Design the grounded floor between an RF space below and a drive space above, in a case 176 mm wide and 416 mm long inside its 2 mm walls. It carries about 8 kg, either way up. Coordinates run from the case centre line and front face, in mm.

- Load capacitors below, at (±44, 128): four M4 on a 40 circle.
- Tune capacitors below, at (−38, 270) and (50, 270), live at 4 kV: each hangs on M4 posts 54 before and behind.
- All four have drive shafts, up to 10 across, passing up.
- Motor bridges above: M4 at ±64, ±37 about (0, 128) and (6, 270).
- Sensors above: 8 mm live rods at (±68, 56) in 18 mm bores; M4 at y 28 and 72. A PTFE bush round each rod, 19.7 across and 8 high, sits in the sensor's foot and rests on the deck.
- Switch carrier: M4 at (±30, 345).
- Front and rear panels: their own flanges, 20 deep and 2 thick, run along the side walls past the deck's corners.
- Divider below: M4 at x 10, y 25, 70, 182.
- Case screws, M4, 11 above the deck's underside: sides every 50 from y 60 to 360; front x ±26, ±77; rear x ±26.
- Cables pass at (−62, 400) and mid-rear.

400 a year.

The deck is both chassis and RF ground, so I make it one 2 mm sheet of 5052, laser cut and bent, with a conductive conversion coat.

Flanges 20 mm high on all four sides stiffen it and take the 20 case screws in clinch nuts. They turn up, away from the RF space, so no edge points at the live parts below. The rear flange is 2 mm lower and leaves 30 mm open in the middle for cables. The side flanges stop 23 mm short of the front and rear ones, so that the panels' flanges pass at the corners. There the flat is cut back 5 mm from the flanges' outer faces, which also keeps the bends from tearing.

Shaft holes are 26 mm. They clear the 10 mm shafts by 8 mm all round and still leave metal inside the 40 mm screw circle. The rod holes repeat the sensors' 18 mm bore, so their rims hold the PTFE bushes in. The coaxial line widens to 20 mm only round the bush, over 8 mm, which is too short to matter at 40.68 MHz.

Parts fixed from above get clinch nuts; screws that pass through get 4.5 mm holes. A 16 mm hole takes the cable bushing, with two tie holes beside it.

The model, in CadQuery:

```python
"""Deck. Its underside lies at z = 325, counted from the underside of the case."""

import math
import cadquery as cq

X, Y, Z = cq.Vector(1, 0, 0), cq.Vector(0, 1, 0), cq.Vector(0, 0, 1)
SIDES = -1, 1  # the low-frequency (LF) branch lies left, the high-frequency (HF) one right
CLEAR = {3: 3.4, 4: 4.5, 5: 5.5, 6: 6.6}
CLINCH = {3: (4.2, 6.3, 1.5), 4: (5.4, 7.9, 2), 5: (6.4, 8.7, 2)}  # hole, body, height
WIDTH = 180
LENGTH = 420
T = 2  # all sheet is bent to an inner radius of its thickness
RELIEF = 2.5 * T
LIP, EDGE = 20, 11  # a flange and its screw line, from the outer corner
HALF, INNER = WIDTH / 2, WIDTH / 2 - T
DECK_Z = 325
JACK_X = 68
SENSOR_L = 76
TROUGH = 18
FEED_Y = 56
FOOT_HOLES = [(0, 26), (0, SENSOR_L - 6)]
CAP_X, LOAD_Y, TUNE_X, TUNE_Y = 44, 128, 6, 270  # the tune pair stands off centre, to give the larger one its air gap
CAP_CIRCLE = 40
SHAFT_HOLE = 26
BRIDGE_L, BRIDGE_W = 144, 56
TRAP_X = EDGE - T / 2
POST_SPREAD = 54
GROMMET_HOLE = 16
TIE_HOLES = [(s * 4, 0) for s in SIDES]  # a cable tie goes round the web between them
INTERLOCK_Y = 345
LOOP_X = -62
LOOP_Y = 400


def around(places, points):
    return [(u + x, v + y) for u, v in places for x, y in points]


def square(pitch):
    return [(a * pitch / 2, b * pitch / 2) for a in SIDES for b in SIDES]


SENSORS = [(s * JACK_X, T) for s in SIDES]
PAIRS = [(0, LOAD_Y), (TUNE_X, TUNE_Y)]
AXES = around(PAIRS, [(s * CAP_X, 0) for s in SIDES])
DECK_GROMMET, DECK_TIE = ([(LOOP_X, y)] for y in (LOOP_Y, LOOP_Y - 24))
SIDE_DECK = [(60 + 50 * k, DECK_Z + EDGE) for k in range(7)]
FRONT_DECK = [(x, DECK_Z + EDGE) for x in (-77, -26, 26, 77)]
REAR_DECK = FRONT_DECK[1:3]
DECK_DIVIDER = [(TRAP_X, y) for y in (25, 70, 182)]
DECK_SENSOR = around(SENSORS, FOOT_HOLES)
CAP_HOLES = square(CAP_CIRCLE / math.sqrt(2))
DECK_CAP = around(AXES[:2], CAP_HOLES)
DECK_POST = around(AXES[2:], [(0, s * POST_SPREAD) for s in SIDES])
BRIDGE_HOLES = [(a * (BRIDGE_L / 2 - 8), b * (BRIDGE_W / 2 - T + EDGE)) for a in SIDES for b in SIDES]
BRIDGE_DECK = around(PAIRS, BRIDGE_HOLES)
CARRIER_DECK = [(s * 30, INTERLOCK_Y) for s in SIDES]


def flange(middle, back, length, reach=LIP):
    """A square bend. Its outer corner is centred on middle; the sheet lies toward back, the flange rises."""
    return (
        cq.Workplane(cq.Plane(origin=middle, xDir=back, normal=back.cross(Z)))
        .moveTo(RELIEF, 0)
        .lineTo(2 * T, 0)
        .tangentArcPoint((0, 2 * T), relative=False)
        .lineTo(0, reach)
        .lineTo(T, reach)
        .lineTo(T, 2 * T)
        .tangentArcPoint((2 * T, T), relative=False)
        .lineTo(RELIEF, T)
        .close()
        .extrude(length / 2, both=True)
    )


def deck_holes(points, d):
    """Cutters for holes through the flat of the deck."""
    return cq.Workplane("XY", origin=(0, 0, DECK_Z)).pushPoints(points).circle(d / 2).extrude(2 * T)


x = INNER - RELIEF
gap = 15  # the fans' leads pass between the rear flanges
front, rear = T + RELIEF, LENGTH - T - RELIEF

# The flat, with the reliefs beside the rear flanges
deck = (
    cq.Workplane("XY", origin=(0, 0, DECK_Z))
    .polyline([
        (-x, front),
        (x, front),
        (x, rear),
        (gap - RELIEF, rear),
        (gap - RELIEF, LENGTH - T),
        (RELIEF - gap, LENGTH - T),
        (RELIEF - gap, rear),
        (-x, rear),
    ])
    .close()
    .extrude(T)
)

# Flanges
deck = deck.union(flange((0, T, DECK_Z), Y, 2 * x))
for s in SIDES:
    deck = deck.union(flange((s * INNER, LENGTH / 2, DECK_Z), X * -s, LENGTH - 2 * (LIP + RELIEF)))
    deck = deck.union(flange((s * (gap + x) / 2, LENGTH - T, DECK_Z), Y * -1, x - gap, LIP - T))

# Clinch nut holes
clinch = CLINCH[4][0]
deck = (
    deck
    .cut(cq.Workplane("YZ").pushPoints(SIDE_DECK).circle(clinch / 2).extrude(HALF, both=True))
    .cut(cq.Workplane("XZ").pushPoints(FRONT_DECK).circle(clinch / 2).extrude(-2 * T))
    .cut(cq.Workplane("XZ", origin=(0, LENGTH, 0)).pushPoints(REAR_DECK).circle(clinch / 2).extrude(2 * T))
    .cut(deck_holes(BRIDGE_DECK + CARRIER_DECK, clinch))
)

# Screw, cable and shaft holes in the flat
deck = (
    deck
    .cut(deck_holes(DECK_GROMMET, GROMMET_HOLE))
    .cut(deck_holes(DECK_DIVIDER + DECK_SENSOR + DECK_CAP + DECK_POST + around(DECK_TIE, TIE_HOLES), CLEAR[4]))
    .cut(deck_holes(AXES, SHAFT_HOLE))
    .cut(deck_holes(around(SENSORS, [(0, FEED_Y - T)]), TROUGH))
)

result = deck
```
